A radio-controlled cart needs a bracket for its whip aerial in an empty bay under the deck. The aerial weighs 70 g, hangs 225 mm down and is held by an M12 stud with a nut on top; its shoulder is 26 mm across. Take the outer side of a steel box beam as the datum. The beam is 100 mm wide and its flat underside is 294 mm above the floor. The aerial's axis must stand 80 mm out from that side, and its tip must stay above the 50 mm level of the skirts' lower edge. Allow for a 50 N sideways snag at the tip. The bay is open to drips and dust. Yearly need: 100.

The beam's underside is already at a good height, so a flat plate welded to it is enough and no bend is needed. It is laser-cut from 4 mm S235 and measures 160 x 80 mm, with 6 mm corners.

Of its length, 40 mm lies under the beam for the weld and 120 mm stands out. The 13.5 mm hole for the stud is 40 mm from the free end, which puts the aerial 80 mm from the beam and leaves room round the shoulder and nut. With the plate below the beam, the tip hangs at 294 - 4 - 225 = 65 mm, above the skirts' edge.

A 50 N snag on 225 mm gives 11.3 N m. Across the hole the plate has 66.5 x 4² / 6 = 177 mm³, so the stress is 64 MPa.

The model, in CadQuery:

```python
"""Aerial plate. The aerial hangs from it into the empty front bay, and its tip ends 15 mm above the skirts' lower edge.

The origin is on the stud's axis, at the plate's underside. The beam's outer side is at x = -80, and its underside at z = 4.
"""

import cadquery as cq

CLEAR = {3: 3.4, 4: 4.5, 5: 5.5, 6: 6.6, 8: 9, 10: 11, 12: 13.5}  # clearance holes by thread
AERIAL_PLATE = (160, 80)
AERIAL_PLATE_T = 4
AERIAL_EDGE = 40

plate = (
    cq.Workplane("XY")
    .center(AERIAL_EDGE - AERIAL_PLATE[0] / 2, 0)
    .rect(*AERIAL_PLATE)
    .extrude(AERIAL_PLATE_T)
    .edges("|Z")
    .fillet(6)
    .cut(cq.Workplane("XY").circle(CLEAR[12] / 2).extrude(AERIAL_PLATE_T))
)

result = plate
```
